- Lines up the leaves and frame of a 230 V snap thermostat on one rivet, stops them turning on each other and insulates the live leaves from the rivet.
- Datum: front face of the steel washer at the rear of the stack.
- Leaves lie at 3.0 to 3.8, 4.8 to 5.8 (two touching) and 8.8 to 9.6 mm; the 2 mm steel frame lies at 12.6 to 14.6 mm. Each has a 6.5 mm square hole with 0.6 mm corner radii.
- The rings between them have 8.8 mm bores.
- A 4 mm rivet runs along the axis. With a disc spring on the frame's front face it clamps the stack with an estimated 600 N. That force must pass through the leaves and rings alone.
- Cabinet air is 0 to 60 °C.
- 20,000 a year.

The part has to key five metal pieces and insulate them from a rivet, without taking any of the clamping force. I make it a straight square tube in steatite, dry-pressed and fired. Steatite insulates and doesn't soften, and a constant section has no undercut to hinder pressing.

The outside is 6.35 mm square. That leaves 0.15 mm of play in the 6.5 mm holes, because fired ceramic varies in size. With 0.6 mm corner radii it measures 8.5 mm across the corners and passes the 8.8 mm rings. The bore is 4.2 mm for the 4 mm rivet, so about (6.35 - 4.2) / 2 = 1.1 mm of ceramic stands between rivet and leaves.

The length is 13.6 mm. The bush enters the frame by 1 mm, enough to key it, and stops 1 mm short of the disc spring. If it reached the spring, it would take clamping force from the leaves and they could work loose.

CAD program (OpenSCAD, mm):

```openscad
// Stack bush. It keys the leaves to the frame, and ends half way through it, clear of the rivet's grip

$fn = 96;

PLAY = 0.15;
FRAME_T = 2;
F_FRAME = 87;
ARM_T = 0.8;
SPACER_T = 3;
SQUARE = 6.5;
SQUARE_R = 0.6;
RIVET_D = 4;
ANCHOR_T = 0.6;
BLADE_T = 0.4;
GAP = 0.6;
TAIL_H = 0.4;
F_FIXED_ARM = F_FRAME - SPACER_T - ARM_T;
F_ANCHOR = F_FIXED_ARM - SPACER_T - ANCHOR_T;
F_BLADE = F_ANCHOR - BLADE_T;
WASHER_T = GAP + TAIL_H;
F_STOP_ARM = F_BLADE - WASHER_T - ARM_T;
F_STACK = F_STOP_ARM - SPACER_T;

module rounded_square(size, r) {
    offset(r = r)
        square(size - 2 * r, center = true);
}

module bush() {
    linear_extrude(height = F_FRAME + FRAME_T / 2 - F_STACK)
        difference() {
            rounded_square(SQUARE - PLAY, SQUARE_R);
            circle(r = RIVET_D / 2 + 0.1);
        }
}

bush();
```
